Four quadcopter arms meet at the frame's centre, and this part holds their roots up against a main plate. Measured from that centre, M3 screws pass up through it at (±10, ±10) and (±22.7, ±9.3) mm. Their countersunk heads sit in loose washers 7.8 mm across, which bear on its underside.

The arms leave at 48.2° from the long axis. When a tip is knocked with 50 N, 97 mm out, about 3.8 N m arrives at the plates' edge some 21 mm from the centre, and the two plates share it as a couple. The part should be light. The yearly need is 400, starting with a set that only proves the fit.

A flat clamping face and eight plain holes suit routing from 2 mm sheet. Phenolic laminate is for the fit set; the plate that flies is cut from carbon-epoxy to the same outline.

It measures about 53 x 40 mm, just enough to reach all eight screws and support the roots. Pointed wings run out along the arms, because the further out the plates hold an arm, the shorter its free lever. A lobe of 3.7 mm radius surrounds each outer screw and leaves 2.1 mm of laminate round the 3.2 mm hole. Between the lobes the ends are hollowed out, since no screw sits there.

The washers take the countersunk heads, so the holes stay straight and the full 2 mm thickness bears. Three pairs of slanted windows lighten the middle and keep 3.5 mm from the inner screws' centres.

The part in CadQuery (millimetres):

```python
"""Clamp plate. Lies under the arm roots, with a lobe round each outer screw."""

import math
import cadquery as cq

STACK = 20  # 20 x 20 flight-controller pattern
FRONT_POST = (-49.4, 10.5)
MIDDLE_POST = (22.7, 9.3)
REAR_POST = (49.3, 7.5)
PLATE_T = 2
SCREW_HOLE = 3.2
NOSE_HALF, TAIL_HALF = 14.3, 10.9  # half widths of the main plate near its front and rear ends, at the x of FRONT_POST and REAR_POST
WING = (9, 20.4, 0.8)
WING_HOLLOW = (15.7, 17)  # sharp corner and radius of the hollow between the wing tips
CLAMP_LOBE_R = 3.7
CLAMP_END = (18, 0, 4)  # hollow between the clamp plate's lobes
CLAMP_LOBE_FOOT = 7
CLAMP_WAIST = (17.5, 12)  # x and radius
WINDOW_X, WINDOW_PITCH, WINDOW_W, WINDOW_SLANT, WINDOW_R = -35.8, 9.8, 6.7, 48, 1.1
SPINE, RAIL = 3.2, 2.9
CLAMP_WINDOWS = (2, 3, 4)
SEAT_R = 3.5  # laminate kept round each screw
SIDES = (-1, 1)
QUARTERS = [(sx, sy) for sx in SIDES for sy in SIDES]
MIDDLE_POSTS = [(sx * MIDDLE_POST[0], sy * MIDDLE_POST[1]) for sx, sy in QUARTERS]
STACK_POINTS = [(sx * STACK / 2, sy * STACK / 2) for sx, sy in QUARTERS]


def tan(degrees):
    return math.tan(math.radians(degrees))


def profile(corners):
    """A closed outline through corners (x, y, radius), each rounded by its radius."""
    points = [cq.Vector(x, y) for x, y, _ in corners]
    blends = []
    for k, (_, _, radius) in enumerate(corners):
        here = points[k]
        back, ahead = (points[k - 1] - here).normalized(), (points[(k + 1) % len(points)] - here).normalized()
        half = back.getAngle(ahead) / 2
        run, sag = radius / math.tan(half), radius / math.sin(half) - radius
        blends.append((here + back * run, here + (back + ahead).normalized() * sag, here + ahead * run))
    outline = cq.Workplane("XY").moveTo(blends[-1][2].x, blends[-1][2].y)
    for start, middle, end in blends:
        outline = outline.lineTo(start.x, start.y).threePointArc((middle.x, middle.y), (end.x, end.y))
    return outline.close()


def both_sides(half):
    """The corners of one half, followed by their mirror images across the x axis."""
    return half + [(x, -y, radius) for x, y, radius in reversed(half) if y]


def edge_y(x):
    """Half the width of the main plate's tapering body at x, without its wings; here it only sets how far out the windows reach."""
    return NOSE_HALF + (TAIL_HALF - NOSE_HALF) * (x - FRONT_POST[0]) / (REAR_POST[0] - FRONT_POST[0])


def chevron(place, screws, width=WINDOW_W, radius=WINDOW_R):
    """A cutter for a pair of slanted windows beside the spine, kept clear of the seats of screws."""
    x = WINDOW_X + place * WINDOW_PITCH
    outer = edge_y(x + WINDOW_PITCH) - RAIL
    lean = (outer - SPINE / 2) / tan(WINDOW_SLANT)
    corners = [(x, SPINE / 2), (x + width, SPINE / 2), (x + width + lean, outer), (x + lean, outer)]
    seats = cq.Workplane("XY").pushPoints(screws).circle(SEAT_R + radius).extrude(PLATE_T)
    core = (
        cq.Workplane("XY")
        .polyline(corners)
        .close()
        .offset2D(-radius, "intersection")
        .extrude(PLATE_T)
        .cut(seats)
    )
    # a seat may part the core in two, so each piece grows back on its own
    windows = cq.Workplane("XY")
    for wire in core.faces("<Z").wires().vals():
        windows = windows.union(cq.Workplane("XY", obj=wire).toPending().offset2D(radius).extrude(PLATE_T))
    return windows.union(windows.mirror("XZ"))


def wings():
    """The two pointed wings under the arm roots, with the hollow between them."""
    x, y, radius = WING
    return [(-x, y, radius), (0, *WING_HOLLOW), (x, y, radius)]


x, y = (size + CLAMP_LOBE_R for size in MIDDLE_POST)
end = [CLAMP_END, (x, CLAMP_LOBE_FOOT, CLAMP_LOBE_R), (x, y, CLAMP_LOBE_R), (CLAMP_WAIST[0], y, CLAMP_WAIST[1])]
plate = profile(both_sides([(-u, v, radius) for u, v, radius in end] + wings() + end[::-1])).extrude(PLATE_T)
for place in CLAMP_WINDOWS:
    plate = plate.cut(chevron(place, STACK_POINTS))
plate = (
    plate.faces(">Z")
    .workplane(origin=(0, 0, 0))
    .pushPoints(MIDDLE_POSTS + STACK_POINTS)
    .hole(SCREW_HOLE)
)

result = plate
```
